Design the piece that holds a robot head's pan servo above a fixed shelf. Take the pan axis and the shelf's top as datum, in mm, with y to the back. The shelf has M4 threads at (±10, 4), 3 mm dowels at (±9, 11.5), and a slot through which four thin cables rise near the axis. The servo's body is 32 across and hangs 18 below its flange; the flange is 46 across, must sit 31 above the shelf, and has three screw holes for M2 on a 39 circle, at 30°, 150° and 270° from x toward y.

The head weighs less than 1 kg and the servo gives up to 2.5 N·m. Everything enters from above through a 56 mm opening. In front, the inside of the neck's skin is only 12 from the axis at shelf level, and almost 19 at 9 higher. We need 60 a year, for indoor use.

A round servo on a flat shelf suggests a cup, turned from 6061 bar so that bore and deck are true to each other. The bore is 32.1 mm and the outside 38 mm, which leaves a wall of almost 3 mm. At the top it widens to 46 mm, 7 mm thick, for three M2 threads 5 mm deep.

The 6 mm floor leaves 7 mm under the servo. The M4 heads, 4 mm high, fit there, and so do the cables, which enter by a 12.5 mm hole. The floor screws are tightened down the open bore before the servo goes in, and two dowels set the direction.

A full cylinder would strike the leaning skin at the foot. One milled bevel takes the front away, from 3 mm before the axis at the shelf to the full radius 13 mm higher.

The part in CadQuery (millimetres):

```python
"""Neck post. A cup for the pan servo, which is lowered through the neck; its front is bevelled to clear the shell.
Drawn about the pan axis, with the shelf's top at z = 503. POST_BOLTS and POST_DOWELS are given in the robot's frame, where the pan axis stands at y = NECK_Y."""

import math
import cadquery as cq

PITCH = {1.6: 0.35, 2: 0.4, 2.5: 0.45, 3: 0.5, 4: 0.7, 5: 0.8, 6: 1, 8: 1.25, 10: 1.5}
CLEAR = {1.6: 1.8, 2: 2.4, 2.5: 2.9, 3: 3.4, 4: 4.5, 6: 6.6, 8: 9}
SNUG = 0.03
CLOCK_PIN = 3
STACK_AT = (30, 150, 270)
NECK_Y = -154
PAN_DECK = 534
NECK_SHELF = 503
NECK_POST, POST_FLOOR, POST_WAY, POST_BOLTS, POST_DOWELS, PAN_BODY, PAN_FLANGE, PAN_CIRCLE = 38, 6, 12.5, ((10, -150),), ((9, -142.5),), 32, 46, 39


def polar(circle, angles):
    """Places on a bolt circle of this diameter."""
    return [(circle / 2 * math.cos(math.radians(a)), circle / 2 * math.sin(math.radians(a))) for a in angles]


def chamfered(profile):
    """The points of a profile whose corners (r, z, c) are broken by c."""
    out = []
    for k, p in enumerate(profile):
        here = cq.Vector(*p[:2])
        near = (profile[k - 1], profile[(k + 1) % len(profile)])
        out += [(here + (cq.Vector(*q[:2]) - here).normalized() * p[2]).toTuple()[:2] for q in near] if len(p) > 2 else [p]
    return out


def tapped(places, d, depth, z):
    """Blind threads from z downward, with the rest of their core holes."""
    top = cq.Workplane("XY", origin=(0, 0, z)).pushPoints(places)
    thread = top.circle(d / 2).extrude(-depth)
    core = top.circle((d - PITCH[d]) / 2).extrude(-depth - 3 * PITCH[d])
    return thread.union(core)


def both(points):
    return [(k * x, y) for x, y in points for k in (-1, 1)]


def neck_post_profile():
    bore, floor, under = PAN_BODY / 2 + 0.05, NECK_SHELF + POST_FLOOR, PAN_DECK - 7
    return [(POST_WAY / 2, NECK_SHELF, 0.5), (NECK_POST / 2, NECK_SHELF, 0.5), (NECK_POST / 2, under), (PAN_FLANGE / 2, under), (PAN_FLANGE / 2, PAN_DECK, 0.4), (bore, PAN_DECK, 0.4),
            (bore, floor), (POST_WAY / 2, floor)]


POST_BEVEL = [(-3, NECK_SHELF), (-NECK_POST / 2, NECK_SHELF + 13)]

part = cq.Workplane("XZ").polyline(chamfered(neck_post_profile())).close().revolve(360, (0, 0, 0), (0, 1, 0))
part = part.cut(cq.Workplane("YZ").polyline([*POST_BEVEL, (POST_BEVEL[1][0], NECK_SHELF)]).close().extrude(30, both=True))
part = part.cut(tapped(polar(PAN_CIRCLE, STACK_AT), 2, 5, PAN_DECK))
for places, d in ((POST_BOLTS, CLEAR[4]), (POST_DOWELS, CLOCK_PIN + SNUG)):
    part = part.cut(
        cq.Workplane("XY", origin=(0, -NECK_Y, NECK_SHELF)).pushPoints(both(places)).circle(d / 2).extrude(POST_FLOOR)
    )

result = part
```
